Upper cover of a small camera quadcopter. It closes the body over the electronics and lets a finger work the power switch. Dimensions are in mm: x from the midline, y forward from the craft's centre, z up from the ground.

- Lower shell's rim at z 27: y −62 to 69, 45.6 wide amidships, 33.8 at the nose, rounded at the tail.
- Four arm roots cross the rim at (±22.8, ±38.6), 35° from x, 18 wide there, with tops at z 30.8.
- A light bar, 30.6 x 3.9, stands on the rim at the nose.
- 1.7 mm screws come from below at (±14.5, 55.5) and (±18.5, −16), reaching z 31.5.
- Circuit board top at z 32.6, connectors to z 36.8.
- Switch plunger at (0, 40.8), top at z 36.4; 0.25 travel, 1.8 N.
- Barometer at (8.5, 11.5) inside a foam ring, 9.8 across and 3 high, to be squeezed by 0.8.
- Propeller blades pass over the shoulders at z 41.
- 100,000 a year, sold on looks as well.

The cover has to be light, good-looking and cheap at 100,000 a year, so it is one ABS moulding with a wall of about 1.2 mm. An arched band between two creases stiffens the top, and the shoulders fall away below the blades.

A separate button would be another piece to fit. Here an 8.2 mm disc on a 3.6 mm neck is cut free by a 0.6 mm slit, and the neck is thinned from inside so that it bends easily. A stud under the disc ends 0.2 mm above the switch, so the resting button never presses it. Shallow grooves let a finger find it.

Four bosses with 1.3 mm pilot holes take the screws, and webs tie the rear pair to the side walls. Bosses that were solid above the screws would be almost 4 mm thick on a 1.2 mm wall, and webs nearly as wide as the bosses about 3.5 mm, and both would leave sink marks on the outside. So the holes run on, slightly narrower, to the inside of the wall, and the webs are at most 0.7 mm thick. The rear holes need slender core pins, about 11 mm long, so the pins are inserts and a bent one can be changed. A fine texture outside hides the faint marks that remain. A moulded tube ends at z 34.8, which squeezes the foam ring by the 0.8 mm asked. The rim is notched for the roots, with 0.2 mm to spare at each side, and for the light bar.

The part in FreeCAD (millimetres):

```python
"""Top shell."""

import math

import FreeCAD as App
import Part
from FreeCAD import Vector

WALL = 1.2
DRAFT = 1.0
FINE_DRAFT = 0.7
LEAD_IN = 0.3
PILOT = 1.3
BOSS = 3.8
NOSE, TAIL, HALF_WIDTH = 69, -62, 22.8
SEAM = 27
HULL = [(TAIL, 4, 2.8, 29.6, 29.8), (-61.1, 9, 6.2, 31.6, 32.1), (-59.6, 14.2, 9.8, 33.6, 34.4), (-57.3, 18.2, 12.6, 35.4, 36.5),
        (-53.5, 20.3, 14.2, 37.2, 38.4), (-46, 21.8, 15.4, 39.2, 40.5), (-35, 22.6, 16.2, 40.8, 42.2), (-20, HALF_WIDTH, 16.5, 41.7, 43.2),
        (0, HALF_WIDTH, 16.5, 42, 43.5), (20, HALF_WIDTH, 16.5, 41.5, 43), (37, HALF_WIDTH, 16.5, 40, 41.4), (50, 22, 16.5, 37.7, 38.9),
        (60, 19.9, 16.4, 35, 35.8), (NOSE, 16.9, 16.2, 31.9, 32.3)]
SHELL_SCREWS = [(x * side, y) for x, y in ((14.5, 55.5), (18.5, -16)) for side in (1, -1)]
BUTTON_Y, BUTTON_D, BUTTON_NECK, BUTTON_ROOT, BUTTON_SLIT, BUTTON_TOP = 38.3, 8.2, 3.6, 31.2, 0.6, 41.2
NECK_UNDERSIDE, NECK_SLOPE, BUTTON_GAP = 41.15, 0.11, 0.2
BAR_W = 30.6
BAR_H = 3.9
PIVOT_X = 42
PIVOT_Y = 52
ARM_ANGLE = 35
ROOT_HALF, ROOT_FLARE, ROOT_IN = 7.6, 0.06, -44
ROOT_TOP = 30.8
BOARD_Z = 31.6
BOARD_T = 1
BOARD_TOP = BOARD_Z + BOARD_T
SWITCH_Y = 40.8
SWITCH_H = 3.8
BAROMETER = (8.5, 11.5)
FOAM_D = 9.8
FOAM_T = 3
FOAM_SQUEEZE = 0.8
CORNERS = {"FR": (1, 1), "RL": (-1, -1), "FL": (-1, 1), "RR": (1, -1)}
Z_AXIS = Vector(0, 0, 1)


def hand(corner):
    """1 for the front right and rear left roots, -1 for the other two, which are their mirror images."""
    return CORNERS[corner][0] * CORNERS[corner][1]


def arm_place(corner):
    sx, sy = CORNERS[corner]
    angle = hand(corner) * ARM_ANGLE + (180 if sx < 0 else 0)
    return App.Placement(Vector(sx * PIVOT_X, sy * PIVOT_Y, 0), App.Rotation(Z_AXIS, angle))


def on_plane(shape, origin, normal):
    """Move a shape from the XY plane to a plane that is tilted about x."""
    return shape.transformed(App.Placement(origin, App.Rotation(Z_AXIS, normal)).toMatrix())


def drafted(outlines):
    """A solid with flat sides between two outlines."""
    return Part.makeLoft([Part.makePolygon(points + points[:1]) for points in outlines], True, True)


def pad(x0, x1, y0, y1, start, end, draft=DRAFT):
    """A rectangular block that narrows from start to end."""
    x0, x1 = sorted((x0, x1))
    outlines = []
    for z in (start, end):
        inset = abs(z - start) * math.tan(math.radians(draft))
        outlines.append([Vector(x0 + inset, y0 + inset, z), Vector(x1 - inset, y0 + inset, z),
                         Vector(x1 - inset, y1 - inset, z), Vector(x0 + inset, y1 - inset, z)])
    return drafted(outlines)


def peg(d, start, end, draft=FINE_DRAFT):
    height = abs(end - start)
    base = Vector(0, 0, min(start, end))
    if not draft:
        return Part.makeCylinder(d / 2, height, base)
    radii = (d / 2, d / 2 - height * math.tan(math.radians(draft)))[::1 if end > start else -1]
    return Part.makeCone(*radii, height, base)


def bore(d, mouth, end, lead_in=LEAD_IN):
    """A hole with a chamfer at its mouth."""
    chamfer = peg(d + 2 * lead_in, mouth, mouth + (lead_in + 0.1) * (1 if end > mouth else -1), 45)
    return peg(d, mouth, end, 0).fuse(chamfer)


def arc_slot(r, width, start, end):
    def middle(angle):
        return Vector(r * math.cos(math.radians(angle)), r * math.sin(math.radians(angle)), 0)

    edges = [Part.makeCircle(r + width / 2, Vector(), Z_AXIS, start, end),
             Part.makeCircle(width / 2, middle(end), Z_AXIS, end, end + 180),
             Part.makeCircle(r - width / 2, Vector(), Z_AXIS, start, end),
             Part.makeCircle(width / 2, middle(start), Z_AXIS, start + 180, start + 360)]
    return Part.Face(Part.Wire(edges))


def straight_slot(y, length, width):
    """A slot along y, centred on (0, y)."""
    r = width / 2
    low, high = y - length / 2 + r, y + length / 2 - r
    edges = [Part.makeCircle(r, Vector(0, high, 0), Z_AXIS, 0, 180),
             Part.makeLine(Vector(-r, high, 0), Vector(-r, low, 0)),
             Part.makeCircle(r, Vector(0, low, 0), Z_AXIS, 180, 360),
             Part.makeLine(Vector(r, low, 0), Vector(r, high, 0))]
    return Part.Face(Part.Wire(edges))


def bezier(*points):
    curve = Part.BezierCurve()
    curve.setPoles(list(points))
    return curve.toShape()


def hull_section(y, half, crease, crease_z, crown, base):
    """Across the top shell: a shoulder on each side and the arched band between the creases."""
    rise = crease_z - base
    right, left = [[Vector(side * half, y, base), Vector(side * (half - 0.012 * rise), y, base + 0.45 * rise),
                    Vector(side * (crease + 0.55 * (half - crease)), y, base + 0.76 * rise), Vector(side * crease, y, crease_z)]
                   for side in (1, -1)]
    return Part.Wire([bezier(*right),
                      bezier(right[-1], Vector(0, y, 2 * crown - crease_z), left[-1]),
                      bezier(*reversed(left)),
                      Part.makeLine(left[0], right[0])])


def hull_loft(sections, nose):
    """A smooth hull, cut off at the nose by a plane that leans back a little."""
    hull = Part.makeLoft(sections, True, False, False, 8)
    front = Part.makeBox(100, 100, 10, Vector(-50, -50, 0))
    return hull.cut(on_plane(front, Vector(0, nose, SEAM), Vector(0, 1, 0.02)))


def hull_y(y, at_nose, at_tail):
    """y on a hull that is shorter by so much at each end."""
    return TAIL + at_tail + (y - TAIL) * (NOSE - TAIL - at_nose - at_tail) / (NOSE - TAIL)


def button(grow):
    r = BUTTON_D / 2 + grow
    half_neck = BUTTON_NECK / 2 + grow
    disc = Part.makeCylinder(r, 6, Vector(0, BUTTON_Y, BUTTON_TOP - 3))
    neck = Part.makeBox(2 * half_neck, BUTTON_Y - BUTTON_ROOT, 6, Vector(-half_neck, BUTTON_ROOT, BUTTON_TOP - 3))
    return disc.fuse(neck).removeSplitter()


def screw_boss():
    """Hollow up to the shell's wall, against sink marks. The pilot hole is bored wider later."""
    return peg(BOSS + 0.3, 44, SEAM).cut(peg(PILOT - 0.1, SEAM, 44, 0.25))


def barometer_tube():
    rim = BOARD_TOP + FOAM_T - FOAM_SQUEEZE
    return peg(FOAM_D - 2, 44, rim).cut(peg(FOAM_D - 2.3 - 2 * 0.9, rim, 44))


def root_notch():
    """The inner part of a root, with 0.2 of play."""
    wide = ROOT_HALF - ROOT_IN * ROOT_FLARE + 0.2
    narrow = ROOT_HALF * (1 - ROOT_FLARE) + 0.2
    slope = (wide - narrow) / (ROOT_HALF + 0.2 - ROOT_IN)
    outlines = []
    for z in (SEAM - 1, ROOT_TOP + 0.05):
        inset = (z - SEAM + 1) * math.tan(math.radians(DRAFT))
        x0, x1 = ROOT_IN + inset, -12
        y0, y1 = [wide - slope * (x - ROOT_IN) - inset * math.hypot(1, slope) for x in (x0, x1)]
        outlines.append([Vector(x0, -y0, z), Vector(x1, -y1, z), Vector(x1, y1, z), Vector(x0, y0, z)])
    return drafted(outlines)


def top_shell_notches():
    """Where the four roots and the light bar pass through the top shell's rim."""
    notches = [root_notch().transformed(arm_place(c).toMatrix()) for c in CORNERS]
    notches.append(pad(-BAR_W / 2 - 0.15, BAR_W / 2 + 0.15, NOSE - 2.6, NOSE + 3, SEAM - 1, SEAM + BAR_H + 0.05))
    return notches


def make_top_shell():
    room = hull_loft([hull_section(hull_y(y, WALL, WALL), half - WALL, crease - WALL / 2, crease_z - WALL, crown - WALL, SEAM - 1)
                      for y, half, crease, crease_z, crown in HULL], NOSE - WALL - 0.05)
    for x, y in SHELL_SCREWS:
        room = room.cut(screw_boss().translated(Vector(x, y, 0)))
    for x, y in SHELL_SCREWS[2:]:  # thin webs, which start clear of the holes
        room = room.cut(pad(1.07 * x, 2 * x, y - 0.47, y + 0.47, 44, SEAM, FINE_DRAFT))
    # the button's stud
    room = room.cut(peg(2, 44, BOARD_TOP + SWITCH_H + BUTTON_GAP).translated(Vector(0, SWITCH_Y, 0)))
    # a tube presses on the foam ring, so that the barometer breathes through the foam only
    room = room.cut(barometer_tube().translated(Vector(*BAROMETER, 0)))

    shell = hull_loft([hull_section(*row, SEAM) for row in HULL], NOSE - 0.02)
    shell = shell.cut(room)
    for notch in top_shell_notches():
        shell = shell.cut(notch)
    for x, y in SHELL_SCREWS:
        shell = shell.cut(bore(PILOT, SEAM, SEAM + 5.2).translated(Vector(x, y, 0)))
    shell = shell.cut(button(BUTTON_SLIT).cut(button(0)))
    # relief by which a finger finds the button
    for face in (arc_slot(2.3, 0.6, -50, 230), straight_slot(-1.3, 3.2, 0.6)):
        relief = face.extrude(Vector(0, 0, 1))
        shell = shell.cut(on_plane(relief, Vector(0, BUTTON_Y, BUTTON_TOP - 0.25), Vector(0, 0.14, 1)))
    # the neck is thinned from inside
    thinning = Part.makeBox(BUTTON_D, 5, 1, Vector(-BUTTON_D / 2, -1, -1))
    shell = shell.cut(on_plane(thinning, Vector(0, BUTTON_ROOT, NECK_UNDERSIDE), Vector(0, NECK_SLOPE, 1)))
    return shell.removeSplitter()


result = make_top_shell()
Part.show(result)
```
